Four uprights of a robot's delivery cabin need tying together at the top by a part that also carries the roof cover, with its screen and two speakers. With x rearward from the robot's axis and heights from the floor, in mm, the uprights are centred at x = −6 and 120, end at 996, and have outer faces at y = ±180.5 with M4 threads at 982; the cover's bosses stand at height 1,002 over (0, ±152) and (172, ±90) and take 4.2 mm screws from below. The speakers, 40 mm square with 36 mm baskets, sit at (128, ±146) on M3 screws 16.5 off centre both ways at two opposite corners, leads rise through the middle, a parked cabin loads the tie with about 18 N across, and 2,000 are needed a year for indoor use.

The tie force is small, so stiffness against racking decides. A flat sheet with a flange down each side gives that in one piece of 2 mm 5052-H32, laser-cut and bent twice.

The flanges reach 28 mm below the sheet and lie on the uprights' outer faces. Their M4 screws go in from the sides, where a driver reaches, and the sheet holds the uprights at their spacing. The sheet's underside is at 1,000 mm, 4 mm clear of the uprights' ends, so a long upright can't lift it.

At the back the sheet runs on as a tongue to x = 186 for the two rear cover screws. A window of 140 x 190 mm in the middle saves weight and lets the leads up. Each speaker's basket drops into a 37 mm hole. Its M3 screws go into clinch nuts, since 2 mm of aluminium is too thin for a lasting thread.

The part in build123d (millimetres):

```python
"""Roof frame. z = 0 is the sheet's underside, 1,000 above the floor; x and y are the robot's."""

import math
from build123d import *

Y = Vector(0, 1, 0)
Z = Vector(0, 0, 1)
SIDES = (-1, 1)  # left, right
FAR = 400  # beyond the part
CLEAR = {3: 3.4, 3.5: 3.9, 4: 4.5, 5: 5.5, 6: 6.6}  # ISO 273 clearance holes
CLINCH = {3: 4.2, 4: 5.4, 6: 8.7}
GRILLE_X = 128
POD_X = -6
SHEET = 2
UPRIGHT, UPRIGHT_X, UPRIGHT_IN, ROOF_Z = 16, (POD_X, 120), 164.5, 1000
UPRIGHT_OUT = UPRIGHT_IN + UPRIGHT
ROOF_SCREW_Z, TOP_BOSSES = 982, [(0, -152), (0, 152), (172, -90), (172, 90)]
SPEAKER_Y = 146
SPEAKER_SCREWS = 33


def tan(degrees):
    return math.tan(math.radians(degrees))


def grid(dx, dy, centre=(0, 0)):
    """The corners of a rectangle; its two ends if one size is 0."""
    return [(centre[0] + x, centre[1] + y) for x in sorted({-dx / 2, dx / 2}) for y in sorted({-dy / 2, dy / 2})]


def rod(d, start, way, length, draft=0):
    """A cylinder, or a cone that widens by draft."""
    plane = Plane(start, z_dir=way)
    return Solid.make_cone(d / 2, d / 2 + length * tan(draft), length, plane) if draft else Solid.make_cylinder(d / 2, length, plane)


def outline(points, radius=0, grow=0):
    with BuildSketch() as sketch:
        turn = sum(a[0] * b[1] - a[1] * b[0] for a, b in zip(points, [*points[1:], points[0]]))
        Polygon(*(points if turn > 0 else points[::-1]), align=None)
        if grow:
            offset(amount=grow, kind=Kind.INTERSECTION)
        if radius:
            fillet(sketch.vertices(), radius + grow)
    return sketch.face()


def panel(width, height, radius=0, centre=(0, 0), grow=0):
    a, b, c, d = grid(width, height, centre)
    return outline([a, c, d, b], radius, grow)


def prism(face, start, end, plane=Plane.XY):
    return Solid.extrude(plane.offset(start) * face, plane.z_dir * (end - start))


def cut(*solids):
    add(list(solids), mode=Mode.SUBTRACT)


def holes(d, points, plane=Plane.XY, start=-FAR, end=1200):
    cut(*(rod(d, plane.from_local_coords((u, v, start)), plane.z_dir, end - start) for u, v in points))


def flange(edge, out, up, width, height, t):
    """A right-angle bend of inside radius t with its leg. edge: where the bend starts, on the outer face; height: over that face."""
    plane = Plane(edge, out, out.cross(up))
    with BuildPart() as part:
        with BuildSketch(plane):
            with Locations((0, 2 * t)):
                Circle(2 * t)
                Circle(t, mode=Mode.SUBTRACT)
            Rectangle(2 * t, 2 * t, align=Align.MIN, mode=Mode.INTERSECT)
            with Locations((t, 2 * t)):
                Rectangle(t, height - 2 * t, align=Align.MIN)
        extrude(amount=width / 2, both=True)
    return part.solid()


SPEAKERS = grid(0, 2 * SPEAKER_Y, (GRILLE_X, 0))
SPEAKER_BOLTS = [p for centre in SPEAKERS for p in grid(SPEAKER_SCREWS, SPEAKER_SCREWS, centre)[::3]]

front, rear, half = UPRIGHT_X[0] - 14, UPRIGHT_X[1] + 26, UPRIGHT_OUT - SHEET
with BuildPart() as part:
    extrude(outline([(front, -half), (rear, -half), (rear + 40, -110), (rear + 40, 110), (rear, half), (front, half)]), SHEET)
    add([flange(((front + rear) / 2, side * half, SHEET), Y * side, -Z, rear - front, 30, SHEET) for side in SIDES])
    cut(prism(panel(140, 190, 15, (78, 0)), 0, SHEET))
    holes(37, SPEAKERS)
    holes(CLINCH[3], SPEAKER_BOLTS)
    holes(CLEAR[4], TOP_BOSSES)
    holes(CLEAR[4], [(x, ROOF_SCREW_Z - ROOF_Z) for x in UPRIGHT_X], Plane.XZ)

result = part.part
```
